The electronics of an unmanned helicopter sit on two levels between its side plates. One design should serve both levels: 40 a year.

The plates' inner faces are 80 mm apart. At each level both have three 3.4 mm holes, at 0, 173 and 346 mm along the frame and 11 mm below the face that the units stand on. At the upper level the plates have openings for leads from 20 mm below that face, to be kept clear.

Units stand centred at 30, 125, 220 and 315 mm, on M3 screws 80 x 36 mm apart. The speed controller spans the first two places, with holes 175 x 36 mm apart. At the lower level the backup battery, in the last place, lies on a 70 x 44 mm adhesive pad instead, and two 5 mm leads go down through the deck on its middle line, at 11 and 43 mm. One level carries up to 0.55 kg, and a hard landing makes that about 45 N. Once the second plate is on, nobody can hold a nut inside.

A folded channel does this in one piece: a flat web for the units and two flanges for the side plates. It is 384 mm long and 80 mm wide outside. The 18 mm flanges stay clear of the lead openings and stiffen the web along its length.

Nuts can't be held inside, so every thread is a self-clinching M3 nut in a 4.2 mm hole. These nuts need about 1 mm of sheet and a soft enough alloy, which settles 1 mm 5052-H32. It also folds without cracking at a 2 mm inner radius.

All four places have the same four holes. The controller's 175 mm spacing falls on the outer holes of two neighbouring places, so both levels use one blank, and only the holes in use get nuts. A 56 x 28 mm window in each place saves about 16 g per deck, and the first one passes the two leads. It is laser-cut, folded and painted.

The model, in CadQuery:

```python
"""Deck, drawn upside down: the units stand on the face at z = 0 and the flanges point up. The brief's 0 mm is x = 185."""

import cadquery as cq

SIDES = (1, -1)  # the signs of a mirrored pair
CLINCH_HOLE = {3: 4.2, 4: 5.4}  # for self-clinching nuts


def block(x0, x1, y0, y1, z0, z1):
    return cq.Workplane("XY").box(x1 - x0, y1 - y0, z1 - z0, centered=False).translate((x0, y0, z0))


def channel(x0, x1, width, flange, t):
    """Bent sheet along X: its web lies on z = 0 and both flanges stand up; the inner radius is 2."""
    half = width / 2
    outside = block(x0, x1, -half, half, 0, flange).faces("<Z").edges("|X").fillet(BEND_R + t)
    inside = block(x0, x1, t - half, half - t, t, flange).faces("<Z").edges("|X").fillet(BEND_R)
    return outside.cut(inside)


def flange_holes(spots, width, d):
    """At x, z through both flanges."""
    return cq.Workplane("XZ").pushPoints(spots).circle(d / 2).extrude(width / 2, both=True)


BEND_R = 2
FRAME_HALF = 40
DECK_X = (166, 550)
DECK_T = 1
DECK_FLANGE = 18
DECK_SCREWS = (185, 358, 531)
DECK_ROW = 11
BAYS, BAY_HOLES = (215, 310, 405, 500), (40, 18)


def bay_holes(x):
    return [(x + a * BAY_HOLES[0], b * BAY_HOLES[1]) for a in SIDES for b in SIDES]


result = channel(*DECK_X, 2 * FRAME_HALF, DECK_FLANGE, DECK_T)
result = result.cut(flange_holes([(x, DECK_ROW) for x in DECK_SCREWS], 2 * FRAME_HALF, CLINCH_HOLE[3]))
for x in BAYS:
    result = result.cut(cq.Workplane("XY").pushPoints(bay_holes(x)).circle(CLINCH_HOLE[3] / 2).extrude(DECK_T))
    result = result.cut(block(x - 28, x + 28, -14, 14, 0, DECK_T).edges("|Z").fillet(8))
```
